A robot's plough is lifted by a lever behind it. Design the lug that joins the plough's back to the left face of that lever.

Datum: the top edge of the plough's flat back; "down" runs along the back, "behind" square to it. Two M6 screws come through your lug into the lever and a thread beyond it. Their axes are at 16.0 down, 21.1 behind, and at −20.3 down, 31.5 behind. Their heads, 6 mm high, bear on your lug. The plough is a 6 mm aluminium plate whose front must stay smooth, but a tool can reach it.

If the plough jams, your lug takes 42.5 N·m, half of the drive's stall, either way. From the lever's face to the next plate there are 16.5 mm, heads included. We need one a year.

The lug needs a broad foot on the plough and a flat side for the lever. I laser-cut it from 8 mm 6061-T6 plate and stand it on edge. With the 6 mm heads it takes 14 of the 16.5 mm.

The foot lies flat on the plough from 10 to 72 mm down. Two M4 threads run 12 mm into it, at 25 and 56 mm, for countersunk screws from the front, which leave that face smooth. When 42.5 N·m levers the lug about an end of its foot, the harder-pulled screw takes about 840 N, or 95 MPa. The 8 mm plate leaves 2 mm beside each thread.

Both M6 holes are 6.6 mm clearance holes, so that the heads draw lug and lever together. The outline runs straight from the foot to an 11 mm radius round the upper screw, and encloses the other with plenty of metal.

CAD program (FreeCAD, mm):

```python
"""Plain lug. The origin is on the axis about which the plough swings, midway through the lug's thickness.
With the plough down, x runs forward and y up; the plough's top edge, the brief's datum, is at (105, 6)."""

import math
import FreeCAD as App
import Part
from FreeCAD import Vector


def polar(radius, angle):
    return turned(Vector(radius, 0, 0), angle)


def turned(point, angle):
    return App.Rotation(Vector(0, 0, 1), angle).multVec(point)


def heading(vector):
    return math.degrees(math.atan2(vector.y, vector.x))


THICK_PLATE = 8
PITCH = {2: 0.4, 3: 0.5, 4: 0.7, 5: 0.8, 6: 1.0, 8: 1.25}
CLEAR = {2: 2.4, 3: 3.4, 4: 4.5, 5: 5.5, 6: 6.6}
PLOUGH_SLOPE = 48
PLOUGH_TOP = Vector(105, 6, 0)


def under_plough(down, behind=0):
    """A point so far down the plough from its top edge, and so far behind its back."""
    return PLOUGH_TOP + turned(Vector(down, -behind, 0), -PLOUGH_SLOPE)


CRANK_END_R = 11
CRANK_SCREWS = (Vector(68, 0, 0), Vector(100, -20, 0))  # two, so that the lever hands its torque straight to the lug
LUG_FOOT, LUG_SCREWS = (10, 72), (25, 56)


def facing(point, normal):
    """A place on a face; holes and screws run into it against the normal."""
    return point, normal


def on_top(points, z):
    return [facing(Vector(point.x, point.y, z), Vector(0, 0, 1)) for point in points]


def holes(shape, diameter, places, depth):
    for point, normal in places:
        shape = shape.cut(Part.makeCylinder(diameter / 2, depth, point, normal * -1))
    return shape


def through(shape, diameter, points, thickness):
    """Holes through a plate that lies evenly about z = 0."""
    return holes(shape, diameter, on_top(points, thickness / 2), thickness)


def tapped(shape, size, places, depth):
    """Blind threads, drilled three pitches deeper."""
    shape = holes(shape, size, places, depth)
    return holes(shape, round(size - PITCH[size], 1), places, depth + 3 * PITCH[size])


def tight_outline(circles):
    """The outline drawn tight round (centre, radius) circles, listed anticlockwise."""
    pairs = list(zip(circles, circles[1:] + circles[:1]))
    normals = [heading(b - a) - math.degrees(math.acos((ra - rb) / (b - a).Length)) for (a, ra), (b, rb) in pairs]
    edges = []
    for k, ((a, ra), (b, rb)) in enumerate(pairs):
        start, sweep = normals[k - 1], (normals[k] - normals[k - 1]) % 360
        arc_end = a + polar(ra, normals[k])
        edges.append(Part.Arc(a + polar(ra, start), a + polar(ra, start + sweep / 2), arc_end).toShape())
        edges.append(Part.LineSegment(arc_end, b + polar(rb, normals[k])).toShape())
    return Part.Face(Part.Wire(edges))


def foot_screws(downs):
    return [facing(under_plough(down), polar(1, 90 - PLOUGH_SLOPE)) for down in downs]


hole = CLEAR[6]

outline = tight_outline([
    (CRANK_SCREWS[0], CRANK_END_R),
    (under_plough(LUG_FOOT[1], 22), 3),
    (under_plough(LUG_FOOT[1], 3), 3),
    (under_plough(LUG_FOOT[0], 3), 3),
])
lug = outline.translated(Vector(0, 0, -THICK_PLATE / 2)).extrude(Vector(0, 0, THICK_PLATE))
lug = through(lug, hole, CRANK_SCREWS, THICK_PLATE)
lug = tapped(lug, 4, foot_screws(LUG_SCREWS), 12)

result = lug
Part.show(result)
```
